- Closes the underside of a spraying drone's body against rain, mud and rinsing. Carries no structural load.
- Datum: body centre, z down, nose towards +y.
- The upper shell's rim is at z 0. Its outer corners in one quarter are (243, 72), (214, 104), (212, 122), (188, 146), (186, 178), (126, 207), (100, 166), (66, 147), rounded at 16. Its wall is 2 thick and leans in 4° going up.
- Six posts end at z 43, for M4 screws at (±218, 0) and (±145, ±170).
- Six arm roots, 50 wide, pass out through the side and reach down to z 30. Below that only a horn hangs from each, 26 wide, its back 21.5 inward of the hinge. Their hinge points are (±263, 0) and (±165, ±210), at 0° and 64° to the x axis. Each wears 1.5 mm sponge on its flanks and top.
- Four leg sockets, 24 wide, pass down at y ±88, from x 140 to 203.
- The frame's lower plate lies inside, from z 30 to 33. Its outer corners in one quarter are (235, 66), (203, 102), (203, 117), (180, 141), (175, 174), (128, 196), (104, 158), (66, 137), rounded at 6. Its 80 wide tongue leaves at the nose, a box 124 wide with its back at y 149, which reaches down to z 37. Cables pass into it above the tongue.
- Two drain spouts, 12.5 across, pass at (−24.5, ±59).
- 250 a year.

A large, shallow, unloaded cover at 250 a year suits a thermoformed sheet. I use 2 mm ASA, which stands sunlight, with 4° of draft and a 10 mm radius round the belly.

Water runs down the upper shell, so this one must lie inside it. Its rim starts 2.8 mm inside the upper outline and reaches 6 mm up behind it. At the tightest place 0.4 mm is left between the two, so they slide together.

The belly lies at 45 mm, resting on the six posts. The larger openings are routed after forming, those for the legs with 6.5 mm corners. The arm notches are 52 mm wide: 1 mm a side squeezes the 1.5 mm sponge. They and the 94 mm notch for the tongue are cut down from the rim and end at z 34, 1 mm below the plate. A cutter rounded at 1 mm round its end keeps their lower corners, which the model draws square, from starting cracks. Cut right through the belly's edge, they would leave the underside open to mud and rinsing: six slots 52 mm wide and one of 94 mm, each 10 mm high, between the plate and the belly. Closed-cell sponge fills the 7 mm on each side of the tongue and the 1 mm under it. It also fills the 4 mm that stay open under each root, where the wall stands outside the plate's edge. Above the tongue the notch is open up to the upper shell's rim, 94 mm wide and 30 mm high, for the nose's cables. The nose covers it but stands 5 to 7.5 mm off this wall, so sponge closes that gap too, down both sides of the notch and in to the tongue's edges. The shell can still be lifted on from below, as the wall left there passes 3 mm inside the horns. The leg openings leave 2 mm along each socket's flanks, and the spouts pass through 15 mm holes.

The wall comes too close to the plate. At z 33 its inside lies 7.5 mm within the upper outline. That leaves 0.5 mm at the plate's ends, x ±235, and only about 0.1 mm along its four edges from (±128, ±196) to (±104, ±158), whose outer corners overlap the wall by 0.05 mm. A formed sheet varies by more than that, so I ask the plate's designer to bring it in by 1 mm along these edges and ends before the two are made. That leaves 1.5 mm at the ends, 1.1 mm along the four edges and 0.8 mm at their outer corners, and this shell stays as it is. The model draws the shell alone, without the sponge.

The model, in build123d:

```python
"""Lower shell."""

import functools
import math
from build123d import *

def sin(degrees):
    return math.sin(math.radians(degrees))


def cos(degrees):
    return math.cos(math.radians(degrees))


def quad(x, y):
    return [(x, y), (-x, y), (-x, -y), (x, -y)]


def circle_of(radius, count, start=0):
    return [(radius * cos(start + k * 360 / count), radius * sin(start + k * 360 / count)) for k in range(count)]


CLEAR = {3: 3.4, 4: 4.5, 5: 5.5, 6: 6.6}
ROTOR_CIRCLE = 800
ARM_HEADINGS = (0, 64, 116, 180, 244, 296)
ARM_REACH = 537  # hinge to rotor centre, in plan
TONGUE_W = 80
LEG_Y = 88
BLOCK_W = 50
SHELL_POST = -45
SHELL_EDGE = [(243, 72), (214, 104), (212, 122), (188, 146), (186, 178), (126, 207), (100, 166), (66, 147)]  # one quarter
SHELL_WALL, SHELL_DRAFT, SHELL_CORNER, SHELL_ROUND = 2, 4, 16, 10
SHELL_LAP, SHELL_STEP = 6, 2.8  # the lower shell reaches up inside the upper one, which sheds water over it
BELLY = 45
PLATE_OUT = 33  # underside of the frame's lower plate
NOTCH_GAP, NOTCH_BACK, ROUTER_R = 1, -35, 6.5
NOSE_NOTCH, LEG_OPENING = (TONGUE_W + 14, 133), (137, 205.5)
PACK_X, PACK_Y = -24.5, 59
BAY_DRAINS = [(PACK_X, PACK_Y), (PACK_X, -PACK_Y)]
SPOUT_D = 12.5
SOCKET_W = 24
ROOT_PLANS = [Pos(*centre) * Rot(0, 0, heading) * Pos(-ARM_REACH, 0) for centre, heading in zip(circle_of(ROTOR_CIRCLE, 6), ARM_HEADINGS)]


def spot(frame, x=0, y=0, z=0):
    return tuple((frame * Pos(x, y, z)).position)


def at_roots(points):
    return [spot(plan, *point)[:2] for plan in ROOT_PLANS for point in points]


SHELL_SCREWS = at_roots([(SHELL_POST, 0)])


def polygon(points, radius=0):
    points = list(points)
    if sum(a[0] * b[1] - b[0] * a[1] for a, b in zip(points, points[1:] + points[:1])) < 0:
        points.reverse()
    with BuildSketch() as sketch:
        Polygon(*points, align=None)
        if radius:
            fillet(sketch.vertices(), radius)
    return sketch.sketch


def oblong(x, y, width, length, radius):
    with BuildSketch() as sketch:
        with Locations((x, y)):
            RectangleRounded(width, length, radius)
    return sketch.sketch


def whole(quarter):
    """The corners of an outline that is symmetric about both axes."""
    half = quarter + [(-x, y) for x, y in reversed(quarter)]
    return half + [(-x, -y) for x, y in half]


def shell_plan(inset):
    with BuildSketch() as plan:
        add(polygon(whole(SHELL_EDGE), SHELL_CORNER))
        if inset:
            offset(amount=-inset)
    return plan.sketch


@functools.cache
def lower_form(inset):
    """The lower shell's skin, belly up."""
    with BuildPart() as form:
        extrude(Pos(0, 0, -SHELL_LAP) * shell_plan(SHELL_STEP + inset), amount=SHELL_LAP + BELLY - inset, taper=SHELL_DRAFT)
        fillet(form.faces().sort_by(Axis.Z)[-1].edges(), SHELL_ROUND - inset)
    return form.part


def root_notches():
    return [plan * oblong(NOTCH_BACK + 13, 0, 26, BLOCK_W + 2 * NOTCH_GAP, ROUTER_R) for plan in ROOT_PLANS]


LOWER_HOLES = [(at, CLEAR[4]) for at in SHELL_SCREWS] + [(at, SPOUT_D + 2.5) for at in BAY_DRAINS]


def lower_notches():
    """For the arm roots and the tongue; they end just below the plate, so that the belly's edge stays whole."""
    return root_notches() + [oblong(0, NOSE_NOTCH[1] + 12, NOSE_NOTCH[0], 24, ROUTER_R)]


def lower_openings():
    return [oblong(x, y, LEG_OPENING[1] - LEG_OPENING[0], SOCKET_W + 4, ROUTER_R) for x, y in quad(sum(LEG_OPENING) / 2, LEG_Y)]


with BuildPart() as shell:
    add(lower_form(0))
    add(lower_form(SHELL_WALL), mode=Mode.SUBTRACT)
    with BuildSketch(Plane.XY.offset(-SHELL_LAP)):
        add(lower_notches())
    extrude(amount=SHELL_LAP + PLATE_OUT + NOTCH_GAP, mode=Mode.SUBTRACT)
    with BuildSketch(Plane.XY.offset(-SHELL_LAP)):
        add(lower_openings())
        for at, diameter in LOWER_HOLES:
            with Locations(at):
                Circle(diameter / 2)
    extrude(amount=2 * BELLY, mode=Mode.SUBTRACT)

result = shell.part
```
